- Rolls along walls and racking, and keeps a floor scrubber's right side from scraping. 300 a year.
- Datum: its vertical axis, 409 mm to the right of the machine's middle.
- It turns on a fixed steel sleeve of 12 mm diameter, between two bracket plates 105 mm apart.
- The scrub deck behind it stands out to 440 mm from the machine's middle, screw heads included. Its front edge begins 57 mm behind the axis, and comes 7 mm nearer when the deck is lowered.
- Load: 1.3 kN sideways, when the drive wheel pushes the machine against a wall.
- Passing speed: up to 1.9 m/s, in short touches.
- Wet, gritty, never greased. It must not mark walls.

To touch first, the roller must reach past 440 mm, so its radius has to exceed 31 mm; the lowered deck behind limits it to 50 mm. A diameter of 80 mm stands 9 mm proud of the deck and leaves at least 10 mm behind.

Acetal runs dry on the steel sleeve and is softer than a steel rack. Whether it leaves marks on light walls is to be tested. The bore is 12.4 mm. Over a length of 104 mm, 1.3 kN presses with about 1 MPa, which suits short touches rather than constant rubbing.

The 104 mm leave 1 mm of end play between the plates. At the lower end only a boss of 24 mm diameter touches the plate. The rim stays 2.5 mm higher, so its weight rests on a small radius and grit can fall out.

Both rims have 4 mm chamfers, so they ride over edges. It is turned from bar in two chuckings.

The model, in FreeCAD:

```python
"""Fender roller."""

import FreeCAD as App
import Part
from FreeCAD import Vector

Z = Vector(0, 0, 1)


def turned(profile, at=Vector(0, 0, 0), along=Z):
    """A profile of (radius, height) revolved about its axis."""
    pts = [Vector(r, 0, z) for r, z in profile]
    face = Part.Face(Part.makePolygon(pts + pts[:1]))
    return face.revolve(at, along, 360)


FENDER_Z = (55, 160)


def roller_profile(r, low, high):
    return [(6.2, 0.5), (12, 0.5), (12, low), (r - 4, low), (r, low + 4), (r, high - 4), (r - 4, high), (6.2, high)]


FENDER_ROLLER = roller_profile(40, 3, FENDER_Z[1] - FENDER_Z[0] - 0.5)

result = turned(FENDER_ROLLER)
Part.show(result)
```
